- First sliding stage of a ladder's telescopic stile. It locks extended and sinks 272 mm to close.
- Datum: lock pin axis when extended. z is up, x toward the pin, bending is fore and aft (y).
- Outside it: a tube of 61.6 mm bore whose top is at z = 11, under a collar lip of 60.3 mm bore. The 10 mm pin enters at z = 0 from +x.
- A guide ring of 60 mm bore has two 7.8 mm studs, 1 mm long, at z = 4 and ±150° from the pin.
- An end cap has 5.8 mm barbs on ±x, 9 mm above this tube's end, and hangs 26 mm below it. Closed, the cap must stay above a fixed floor at z = -423.
- The next collar rests on the top at z = 311, with 5.8 mm barbs at z = 304 on ±y and a 10 mm pin at z = 300 from +x.
- The next tube slides inside on 57.4 mm guides.
- Loads: 1,500 N on a pin; 115 Nm at z = 0, 170 Nm at z = 300.
- 200,000 a year, used outdoors.

What is left to choose is mainly how far the tube reaches down into the one below. More overlap lowers the side load on the guides, but the closed cap must clear the floor: -423 + 26 + 272 puts the lowest possible end at z = -125. I stop at -119. That gives 130 mm of overlap, 6 mm of clearance and about 115 Nm / 0.125 m = 0.9 kN on each guide.

Drawn 6061-T6, 60 mm outside with a 1.2 mm wall, leaves 0.2 mm of play round the next guides. Bending reaches 170 Nm / 3,195 mm³ = 53 MPa, and a pin bears on the wall with 125 MPa.

The lock hole is 10.5 mm, so the pin can drop in as the tube moves past. It goes through one wall, on the side where fore-and-aft bending is least. Stud holes are 8 mm, barb holes 6 mm and the upper pin hole 10.2 mm. The tube is sawn to 430 mm, drilled in a jig so that the holes keep their angles, and anodised.

The model, in CadQuery:

```python
"""Sliding tube 60."""

import math

import cadquery as cq

PITCH = 300
HANDS = (1, -1)
TUBE_D = 60
TUBE_WALL, OVERLAP = 1.2, 130
LOCK_HOLE = 10.5
OVERTRAVEL = 2
RING_H = 10
STUD_HOLE = 8
STUD_ANGLE = 150
COLLAR_H = 28
LIP = 3
TAB_UP = 4
TAB_HOLE = 6
PIN_HOLE = 10.2
CAP_BARB_UP = 9
TUBE_TOP = COLLAR_H / 2 - LIP  # above its rung's middle
TUBE_END = TUBE_TOP - OVERLAP  # from its lock hole
RING_UP = TUBE_TOP - OVERTRAVEL - RING_H / 2  # from the lock hole
STUD_WAYS = [(math.cos(math.radians(s * STUD_ANGLE)), math.sin(math.radians(s * STUD_ANGLE)), 0) for s in HANDS]


def collar_holes():
    """Holes are (height, direction, diameter). A latch collar needs one for its pin and two for its snap tabs."""
    return [(PITCH, (1, 0, 0), PIN_HOLE)] + [(PITCH + TAB_UP, (0, s, 0), TAB_HOLE) for s in HANDS]


def stage_holes():
    cap = [(TUBE_END + CAP_BARB_UP, (s, 0, 0), TAB_HOLE) for s in HANDS]
    ring = [(RING_UP, to, STUD_HOLE) for to in STUD_WAYS]
    return [*cap, *ring, (0, (1, 0, 0), LOCK_HOLE)] + collar_holes()


def make_tube(d, wall, z0, z1, holes):
    tube = cq.Workplane("XY", origin=(0, 0, z0)).circle(d / 2).circle(d / 2 - wall).extrude(z1 - z0)
    for z, way, size in holes:
        tube = tube.cut(cq.Workplane(cq.Plane(origin=(0, 0, z), normal=way)).circle(size / 2).extrude(d))
    return tube


result = make_tube(TUBE_D, TUBE_WALL, TUBE_END, PITCH + TUBE_TOP, stage_holes())
```
